Between a robot's last reducer and its gripper sits one round adapter, at 60 a year.

- Datum: the reducer's output face, looking down the axis.
- Reducer side: a 60 mm recess, 5 mm deep, centres the part. Six M10 screws reach 15 mm into it on a 116 mm circle, in pairs 15 degrees to either side of 60, 180 and 300 degrees. A 10 mm pin at 145 degrees on that circle sets the angle.
- Tool side: ISO 9409-1-125-6-M10, 160 mm across, with an 80 mm centring recess and a 10 mm pin hole at 330 degrees, midway between two screws. Its screws also reach 15 mm in.
- Loads: 205 kg hanging, 1200 N m peak torque.
- An 8 mm gauge pin must find the zero angle from the side, at 270 degrees.
- No grease may pass through to the paper bags below.

Both faces are given, so what remains is how to fit two sets of threads back to back without a hole that leaks grease. All threads are blind. Drilled 22.5 mm deep, they would meet in a disc 30 mm thick, so they stand apart round the circle: the tool's six lie every 60 degrees, at least 15 degrees from the reducer's. That leaves more than 5 mm of steel between neighbours. Grease still reaches the joint through the reducer's centre and its screw holes, so the face round the pilot is coated with liquid sealant before the flange is screwed on.

Torque goes by friction. At 58 mm radius 1200 N m is 20.7 kN, or 3.4 kN for each M10. With sealant on the face I count on a friction of only 0.1, so the screws must be class 12.9: tightened to 40 kN, each holds 4 kN.

I turn it from C45 bar, strong enough for the threads and wear-resistant at the centring recess, which is 8 mm deep. A 4 mm pilot centres it on the reducer. Both pin holes are reamed to 10 H7, which the tool side's standard asks for. In holes of 9.97 mm a 10 m6 pin would be about 0.04 mm too big, more than a usual press fit of this size. In 10 H7 it comes out between 0.015 mm tight and 0.009 mm loose, so the pins are tapped in with a drop of retaining compound, which keeps the lower one from falling out when the tool is off. An 8 mm hole in the rim takes the gauge. The surface is blackened.

CAD program (CadQuery, mm):

```python
"""Tool flange. Its lower face is ISO 9409-1-125-6-M10."""

import math
import cadquery as cq

GAUGE, GAUGE_DEPTH = 8, 10  # reamed holes that take a gauge pin when an axis is mastered
PITCH = {3: 0.5, 4: 0.7, 5: 0.8, 6: 1, 8: 1.25, 10: 1.5, 12: 1.75, 16: 2, 20: 2.5, 24: 3}
DOWEL, DOWEL_DEPTH = 10, 12  # holes reamed to 10 H7, for 10 m6 pins
PLAY = 0.04  # off spigots and pins
WRIST_GEAR = dict(pilot=60, tie_r=58, tie=10, ties=(-15, 15), dowel=145)
PILOT_H = 4
FLANGE_D, FLANGE_T, FLANGE_PCD, FLANGE_RECESS = 160, 30, 125, (80, 8)  # ISO 9409-1-125-6-M10
EDGE = 0.5


def polar(r, angle):
    return r * math.cos(math.radians(angle)), r * math.sin(math.radians(angle))


def tapped(places, m, depth):
    """A blind thread, drilled three pitches deeper."""
    return places.cboreHole(m - PITCH[m], m, depth, depth + 3 * PITCH[m])


def ties(gear):
    """Where a reducer's carrier is bolted through: three groups between the crankshafts."""
    return [polar(gear["tie_r"], 60 + 120 * k + angle) for k in range(3) for angle in gear["ties"]]


pilot, (recess, deep) = (WRIST_GEAR["pilot"] - PLAY) / 2, FLANGE_RECESS

top = cq.Workplane("XY")
side = cq.Workplane(cq.Plane((0, -FLANGE_D / 2, -FLANGE_T / 2), (1, 0, 0), (0, -1, 0)))
bottom = cq.Workplane(cq.Plane((0, 0, -FLANGE_T), (1, 0, 0), (0, 0, -1)))

spigot = cq.Workplane("XY").circle(pilot).extrude(PILOT_H).faces(">Z").edges().chamfer(EDGE)
flange = (
    cq.Workplane("XY")
    .circle(FLANGE_D / 2)
    .extrude(-FLANGE_T)
    .faces("<Z")
    .workplane()
    .circle(recess / 2)
    .cutBlind(-deep)
    .faces("<Z or >Z")
    .edges()
    .chamfer(EDGE)
    .union(spigot)
)

flange = tapped(flange.copyWorkplane(top).pushPoints(ties(WRIST_GEAR)), WRIST_GEAR["tie"], 18)
flange = (
    flange.copyWorkplane(top)
    .pushPoints([polar(WRIST_GEAR["tie_r"], WRIST_GEAR["dowel"])])
    .hole(DOWEL, DOWEL_DEPTH)
)
flange = flange.copyWorkplane(side).pushPoints([(0, 0)]).hole(GAUGE, GAUGE_DEPTH)
flange = tapped(flange.copyWorkplane(bottom).polarArray(FLANGE_PCD / 2, 0, 360, 6), 10, 18)
flange = (
    flange.copyWorkplane(bottom)
    .pushPoints([polar(FLANGE_PCD / 2, 30)])
    .hole(DOWEL, DOWEL_DEPTH)
)

result = flange
```
